Each finger of a robot hand hangs on one of these brackets (800 a year), which also holds its drive; the datum is the knuckle axis, with y toward the back of the hand and z toward the fingertip. It sits in a frame slot 13.1 mm wide with its floor at y = 3, held by M2 screws at z = −12.5 and −27, and carries the finger's 2.5 mm pin in two flanged bushes (3.5 mm shank, 0.4 mm flange) between cheeks 10 mm apart, and a fixed 2.5 mm pin at y = 2.3, z = 3.9 for a 2 mm bar centred 1 mm off the middle. The drive's axis is y = −6: gearhead face at z = −38.5 with a 10 mm pilot and two M1.6 screws at x = ±4.3, y = 0.5, an M9 × 0.5 ring, an 8 mm thrust bearing ending 7.2 mm from that face, and a 5 mm bronze rod that pulls with 196 N, or 440 N when the finger is forced. The rod's link (the rod end) has a round head of 4.2 mm, pinned to the finger at y = −5, z = 5 when the finger is open.

Knuckle, bar pin and drive must keep their places under 440 N, so one solid piece holds all three. Free-cutting steel mills and reams well, and the bronze rod can slide directly in its reamed bore; aluminium would need a liner or a hard coat. It is blackened.

Pilot, ring thread, bearing seat and rod guide are bored in line from the gearhead's face. The body is 13 mm wide, which leaves 2 mm beside the M9 thread. The head is 9 mm long; past the bearing the front steps back to a slimmer guide, with 1.3 mm of wall before the rod. A hole in it takes grease.

The knuckle lug is 9.1 mm wide: with two 0.4 mm flanges between the 10 mm cheeks, 0.1 mm of side play remains. A 2.2 mm slot lets the bar reach its pin.

A rounded nose on the lug stops the rod's link 2° past open, which gives the drive a hard point from which to count.

The part in CadQuery (millimetres):

```python
"""Knuckle bracket."""

import math
import cadquery as cq

PITCH = {1.6: 0.35, 2: 0.4, 9: 0.5}


def polar(radius, degrees):
    """A point of a linkage's plane: the real part is dorsal, the imaginary part distal."""
    return complex(radius * math.cos(math.radians(degrees)), radius * math.sin(math.radians(degrees)))


def uv(point):
    return point.real, point.imag


def cross_bore(point, d, width):
    """A reamed hole through the whole width of a link."""
    r, lead_in = d / 2, 0.2
    return (
        cq.Workplane("XY", origin=(0, *uv(point)))
        .polyline([(-width / 2, 0), (-width / 2, r), (width / 2 - lead_in, r), (width / 2, r + lead_in), (width / 2, 0)])
        .close()
        .revolve(360, (0, 0), (1, 0))
    )


PIN_PRESS = 2.485  # holds the bar's 2.5 mm pin by 15 um at most
BUSH_D = 3.5
BUSH_FLANGE = 0.4
SIDE_PLAY = 0.05
CUTTER_CORNER = 1.6
MOTOR_PILOT_D = 10
MOTOR_PILOT = 0.5
MOTOR_SCREWS = [(-4.3, 6.5), (4.3, 6.5)]
THRUST_D = 8
THRUST_W = 3.5
THRUST_Z = 3.7
THRUST_END = THRUST_Z + THRUST_W
THRUST_RING_D = 9
SCREW_COLLAR_Z = THRUST_Z - 1
ROD_D = 5
CHANNEL_W = 10
LUG_W = CHANNEL_W - 2 * (BUSH_FLANGE + SIDE_PLAY)
ROD_Y = -6
ANCHOR = polar(4.5, 59)
LUG_R = 2
BAR_T = 2
BAR_X = -1
MOTOR_Z, GUIDE_TOP, BRACKET_W, BRACKET_BACK, BRACKET_FRONT = -38.5, -15, 13, 3, ROD_Y - 6.3
OPEN_STOP, OPEN_STOP_R = complex(-1.4, 4.4), 1.4  # the rod end lands here 2 degrees past open, where the works zero the encoder
BRACKET_SCREWS = (-12.5, -27)
BAR_SLOT_FLOOR = 0.8


def angle_of(point):
    return math.degrees(math.atan2(point.imag, point.real))


def belt(circles):
    """The side profile inside a belt led anticlockwise round circles (centre, radius), from a corner of radius 0; a negative radius is a hollow."""
    normals = [
        polar(1, angle_of(b - a) - math.degrees(math.acos((r - s) / abs(b - a))))
        for (a, r), (b, s) in zip(circles, circles[1:] + circles[:1])
    ]
    profile = cq.Workplane("YZ").moveTo(*uv(circles[0][0]))
    for k, (centre, radius) in enumerate(circles[1:], 1):
        if not radius:
            profile = profile.lineTo(*uv(centre))
            continue
        turn = math.copysign(math.copysign(1, radius) * angle_of(normals[k] / normals[k - 1]) % 360, radius)
        start, middle, end = [uv(centre + normals[k - 1] * polar(radius, turn * share)) for share in (0, 0.5, 1)]
        profile = profile.lineTo(*start).threePointArc(middle, end)
    return profile.close()


def tapped(mouth, d, depth):
    """A thread at its major diameter, with the core drilled deeper."""
    pitch = PITCH[d]
    thread = mouth.circle(d / 2).extrude(depth)
    core = mouth.circle(d / 2 - pitch / 2).extrude(depth + 1.5 * pitch + 0.05)
    return thread.union(core)


def guide_bore(length):
    """The gearhead's pilot, the thread in which the thrust ring runs up to the shaft's shoulder, the thrust bearing's seat and the rod's guide."""
    floor, lead_in = MOTOR_PILOT + 0.1, 0.2
    pilot, ring, seat, rod = MOTOR_PILOT_D / 2, THRUST_RING_D / 2, THRUST_D / 2 + 0.01, ROD_D / 2
    pitch = PITCH[THRUST_RING_D]
    thread_end = SCREW_COLLAR_Z + 0.3
    core, core_end = ring - pitch / 2, thread_end + 1.5 * pitch + 0.05
    return (
        cq.Workplane("XZ", origin=(0, ROD_Y, MOTOR_Z))
        .polyline([
            (0, 0), (pilot + lead_in, 0), (pilot, lead_in), (pilot, floor),
            (ring, floor), (ring, thread_end), (core, thread_end), (core, core_end),
            (seat, core_end), (seat, THRUST_END), (rod, THRUST_END), (rod, length), (0, length),
        ])
        .close()
        .revolve(360, (0, 0), (0, 1))
    )


neck, guide, front, step = -1.8, ROD_Y - 3.8, BRACKET_FRONT, MOTOR_Z + 9

bracket = (
    cq.Workplane("YZ")
    .polyline([(front, MOTOR_Z), (BRACKET_BACK, MOTOR_Z), (BRACKET_BACK, -8), (neck, -8), (neck, GUIDE_TOP),
               (guide, GUIDE_TOP), (guide, step), (front, step)])
    .close()
    .extrude(BRACKET_W / 2, both=True)
)
for y, z, radius in [(neck, GUIDE_TOP, CUTTER_CORNER), (guide, GUIDE_TOP, 0.5), (guide, step, CUTTER_CORNER), (front, step, 0.5)]:
    bracket = bracket.edges(cq.selectors.NearestToPointSelector((0, y, z))).fillet(radius)

knuckle = belt([
    (complex(BRACKET_BACK, -8), 0), (complex(BRACKET_BACK + 3, 0), -3), (ANCHOR, LUG_R), (OPEN_STOP, OPEN_STOP_R), (0j, 3),
    (complex(neck - 2, -3.3), -2), (complex(neck, -8), 0),
]).extrude(BRACKET_W / 2, both=True)
bracket = bracket.union(knuckle)

for side in (-1, 1):
    bracket = bracket.cut(cq.Workplane("XY").box(4, 16, 17.5).translate((side * (LUG_W / 2 + 2), 0, -0.75)))
bar_slot = (
    cq.Workplane("XY", origin=(BAR_X, 0, BAR_SLOT_FLOOR))
    .rect(BAR_T + 0.2, 16)
    .extrude(8 - BAR_SLOT_FLOOR)
)
bracket = bracket.cut(bar_slot)

bracket = bracket.cut(cross_bore(0j, BUSH_D, LUG_W)).cut(cross_bore(ANCHOR, PIN_PRESS, LUG_W))
bracket = bracket.cut(guide_bore(GUIDE_TOP - MOTOR_Z))
for x, y in MOTOR_SCREWS:
    bracket = bracket.cut(tapped(cq.Workplane("XY", origin=(x, ROD_Y + y, MOTOR_Z)), 1.6, 3.4))
for z, depth in zip(BRACKET_SCREWS, (4.8, 4.4)):
    bracket = bracket.cut(tapped(cq.Workplane("XZ", origin=(0, BRACKET_BACK, z)), 2, depth))

# grease hole
bracket = bracket.cut(cq.Workplane("XZ", origin=(0, guide, -24)).circle(2.5 / 2).extrude(-1.8))

result = bracket
```
